- Frames the touchscreen on a laboratory centrifuge's console and hides the gap round it.
- Datum: centre of the screen's window, in the console's flat face; x right, y up the slope.
- Window: 158 × 96 mm, standing 1 mm proud of the console.
- Console opening to be hidden: 162 × 102 mm.
- Fixing: glued to the console's flat face.
- Console face: top edge at y 93; flat to about x 180 on the right. Its curved lower edge passes (−139, −73), (−91, −90), (0, −101), (78, −92) and (150, −69), and is rounded 3 mm.
- Fingers brush over it all day, and it is wiped with 70% ethanol.
- Quantity: 3,000 a year.

The window stands 1 mm above the console, so the bezel is 1 mm sheet and ends flush with the glass. No step is left beside the glass to collect dirt. A flat part this thin can be cut from polycarbonate sheet with a steel-rule die, without a mould.

The opening is 158.6 × 96.6 mm, which leaves 0.3 mm round the glass. The console's own opening is wider, and the bezel covers that gap.

Outside it is 290 mm wide. The top and sides are straight. The lower edge is one arc, 32 mm deep, that follows the console's curved edge about 8 to 11 mm inside it, so the whole sheet lies on the flat face and clear of the rounding. Outer corners have a 2 mm radius, so no sharp tip can lift.

The outer edge stands 1 mm above the console, where fingers brush over it, and the die alone would leave it square. Its upper edge therefore has a 0.3 mm chamfer all round, scraped after die-cutting and before the bezel is glued on. The window's edge stays square, so that no groove forms beside the glass.

Polycarbonate can craze in alcohol where it is under stress. Repeated wiping with ethanol is to be tested.

The part in CadQuery (millimetres):

```python
"""Bezel. The origin is 160 mm left of the window's centre and 92 mm up the slope from it; z = 0 is the console's face."""

import cadquery as cq

BEZEL_X, BEZEL_TOP, BEZEL_SIDE, BEZEL_LOW, BEZEL_T = (17, 307), -17, -152, -184, 1
SCREEN_AT, SCREEN_W, SCREEN_H = (160, -92), 158, 96

left, right = BEZEL_X
screen = (
    cq.Workplane("XY")
    .center(*SCREEN_AT)
    .rect(SCREEN_W + 0.6, SCREEN_H + 0.6)
    .extrude(BEZEL_T)
    .edges("|Z")
    .fillet(0.5)
)
bezel = (
    cq.Workplane("XY")
    .moveTo(right, BEZEL_SIDE)
    .lineTo(right, BEZEL_TOP)
    .lineTo(left, BEZEL_TOP)
    .lineTo(left, BEZEL_SIDE)
    .threePointArc(((left + right) / 2, BEZEL_LOW), (right, BEZEL_SIDE))
    .close()
    .extrude(BEZEL_T)
    .edges("|Z")
    .fillet(2)
    .faces(">Z")
    .edges()
    .chamfer(0.3)  # fingers brush over the outer edge; the window, cut next, stays square
    .cut(screen)
)

result = bezel
```
